Two small servo motors lie across the robot's front forearm, one from each side, and drive the wrist by belts. Each needs the same carrier, so we want 600 a year.

Measure from the motor's axis, x along the belt. The forearm has a milled pocket for it, x = ±25 by y = ±32.5 and 7.5 mm deep, with 5.5 mm corners and a cover on its rim. In its floor are M3 threads at x = ±11, y = ±27, for cap screws with 5.5 mm heads, 3 mm high. The motor comes up from below: a 40 mm flange, 6 mm thick, a 30 mm pilot, and M4 x 10 screws on a 46 mm circle. Belt and pulley teeth turn from 8.5 mm above the pocket's floor, and the pulley's 10.4 mm hub from 6.5 mm.

Allow 1.5 mm of movement each way to tension the belt, which pulls with up to 55 N.

Height is the tight dimension: plate and M3 heads must stay inside a covered pocket 7.5 mm deep. At 4 mm thick the heads end at 7 mm, 0.5 mm below the rim. The same 4 mm gives the motor's M4 x 10 screws one diameter of thread beyond the flange.

The outline is a plain rectangle, 44 by 63 mm with 5 mm corners. Across the belt it has 1 mm to the pocket on each side, and doesn't touch it: the M3 screws, with 0.2 mm on each side in their slots, guide the plate while it slides, and let it turn by about 1 degree at most. Along the belt it has 3 mm, twice the movement asked for.

Slots 3.4 mm wide give 3 mm of travel. Four M3 screws at 2.5 kN hold 4 × 2,500 × 0.15 = 1,500 N by friction, ample for the belt.

S235, laser cut, tapped and zinc plated. The shape is symmetrical, so one plate serves both sides.

The model, in CadQuery:

```python
"""Wrist motor plate."""

import cadquery as cq

CLEAR = {3: 3.4, 4: 4.5, 5: 5.5, 6: 6.6, 8: 9, 10: 11, 12: 14}

# AC servo motor
MOTOR_PILOT = 30
MOTOR_CIRCLE = 46
MOTOR_SCREW = 4

SLOT_TRAVEL = 3
SLOT_SCREW = 3
WRIST_PLATE = 4

# Carries a motor by its pilot and four screws, and slides in its slots to tension the belt.
plate = (
    cq.Workplane("XY")
    .rect(44, 63)
    .extrude(WRIST_PLATE)
    .edges("|Z")
    .fillet(5)
)

pilot = cq.Workplane("XY").circle((MOTOR_PILOT + 0.3) / 2).extrude(WRIST_PLATE)

slots = (
    cq.Workplane("XY")
    .rarray(22, 54, 2, 2)
    .slot2D(SLOT_TRAVEL + CLEAR[SLOT_SCREW], CLEAR[SLOT_SCREW])
    .extrude(WRIST_PLATE)
)

taps = (
    cq.Workplane("XY")
    .polarArray(MOTOR_CIRCLE / 2, 45, 360, 4)
    .circle(MOTOR_SCREW / 2)
    .extrude(WRIST_PLATE)
)

result = plate.cut(pilot).cut(slots).cut(taps)
```
